Closes a fan's wiring room against spray, and comes off when the cable is changed. Datum: the room's rim, z = 0, z into the room.
- Rim: inside radius 37.5, outside 39.7.
- Machine bracket: a flat face at z = -2.3, which the cover mustn't touch. Four bosses, 8.7 mm across, reach it through the cover at (±20.5, ±20.5). Each rises from an 11 mm shoulder with its face at z = 0, on which the cover laps against spray.
- Screw bosses: M3 threads at (±10, 29) and (0, -29), tops at z = 0.7.
- Bearing cap: 27 mm across, passes through the middle; its 30 mm brim must be held down at z = 0.
- Cable: 5.4 mm, along +y at z = 4.1. A fixed saddle at y = 29 has a round seat on its far side. The cover must clamp the jacket against a 60 N pull.
- Grommet: rubber, 13 mm wide, at the rim on +y; stands 1.2 mm proud and is to be squeezed.
- Live plugs end at z = 0.5.
- 50,000 a year.

Four jobs meet in this lid: it shuts the room, holds the cap, clamps the cable and keeps the plugs on. One moulding in PA6-GF30 V0 does all four, and it insulates the plugs, which it clears by only 0.5 mm.

The disc is 79.4 mm across and 2 mm thick, so its outside stays 0.3 mm short of the bracket. Countersunk M3 screws keep their heads flush. A lip 1.5 mm high fits inside the rim with 0.3 mm of play and makes spray turn a corner. It is cut away at the grommet, which the disc presses down.

The cap passes through a 27.3 mm hole, too small for its brim. The bosses have 9.1 mm holes.

The jaw stands between the two screws at y = 29, where they pull hardest. Its round seat presses 0.5 mm into the jacket, and so does the saddle's, if made alike. The jaw is only 1.5 mm thick along the cable, so it bites; a pull test must confirm 60 N.

CAD program (CadQuery, mm):

```python
"""Connection cover. Closes the wiring room, holds the cap down and clamps the cable. z = 0 is its inner face."""

from math import cos, radians, sin
import cadquery as cq

FLANGE_D = 80
FLANGE_WALL = 2.5
MOUNT_PCD = 58
MOUNT_BOSS_D = 8.5
CABLE_D, CABLE_Z, CABLE_PINCH = 5.4, 6.4, 0.5  # four cores of 0.5 mm2 in the 0.6 jacket that mains needs
CLAMP_Y, CLAMP_W, CLAMP_SEAT_R, CLAMP_GAP, JAW_T = 29, 9, 3.4, 1, 1.5  # saddle and jaw close round the jacket and stay this gap apart
LID_D, LID_AT, LID_T, LID_LIP, LID_LIP_W, LID_PLAY = 79.4, 2.3, 2, 1.5, 1.2, 0.3
LID_SCREWS = [(-10, CLAMP_Y), (10, CLAMP_Y), (0, -CLAMP_Y)]
LID_THREAD = 3
LID_BOSS_D = 7
LID_PAD = 0.7
CAP_D = 27
GROMMET_W = 13
GROMMET_L = 7
MOUNTS = [(MOUNT_PCD / 2 * cos(radians(a)), MOUNT_PCD / 2 * sin(radians(a))) for a in range(45, 360, 90)]
BASE = (True, True, False)


def ring(outside, bore, height):
    """A plain ring that stands on z = 0."""
    return cq.Workplane("XY").circle(outside / 2).circle(bore / 2).extrude(height)


def cable_seat(side):
    """The round seat in the flange's saddle (side 1) or the cover's jaw (-1); each presses into the jacket.
    Here z runs from the bracket's face, as in CABLE_Z and LID_AT; the rim is at LID_AT."""
    z = CABLE_Z + side * (CABLE_D / 2 - CABLE_PINCH - CLAMP_SEAT_R)
    return cq.Workplane("XZ", origin=(0, CLAMP_Y, z)).circle(CLAMP_SEAT_R).extrude(CLAMP_W / 2, both=True)


lip = FLANGE_D / 2 - FLANGE_WALL - LID_PLAY
grommet = cq.Workplane("XY", origin=(0, lip, 0)).box(GROMMET_W + 1, GROMMET_L, LID_LIP, centered=BASE)
pads = cq.Workplane("XY").pushPoints(LID_SCREWS).circle(LID_BOSS_D / 2 + 0.5).extrude(LID_PAD)

# jaw of the cable clamp
jaw = (
    cq.Workplane("XY", origin=(0, CLAMP_Y, 0))
    .slot2D(CLAMP_W, JAW_T)
    .extrude(CABLE_Z - CLAMP_GAP / 2 - LID_AT, taper=1)
)

lid = (
    ring(LID_D, CAP_D + LID_PLAY, LID_T)
    .translate((0, 0, -LID_T))
    .union(ring(2 * lip, 2 * (lip - LID_LIP_W), LID_LIP))
    .cut(grommet)
    .union(pads)
    .union(jaw)
    .cut(cable_seat(-1).translate((0, 0, -LID_AT)))
)
lid = lid.copyWorkplane(cq.Workplane("XY")).pushPoints(MOUNTS).hole(MOUNT_BOSS_D + 2 * LID_PLAY)
lid = (
    lid.copyWorkplane(cq.Workplane("YX", origin=(0, 0, -LID_T)))
    .pushPoints([(y, x) for x, y in LID_SCREWS])
    .cskHole(LID_THREAD + 0.4, 2 * 1.12 * LID_THREAD, 90)  # ISO 10642
)

result = lid
```
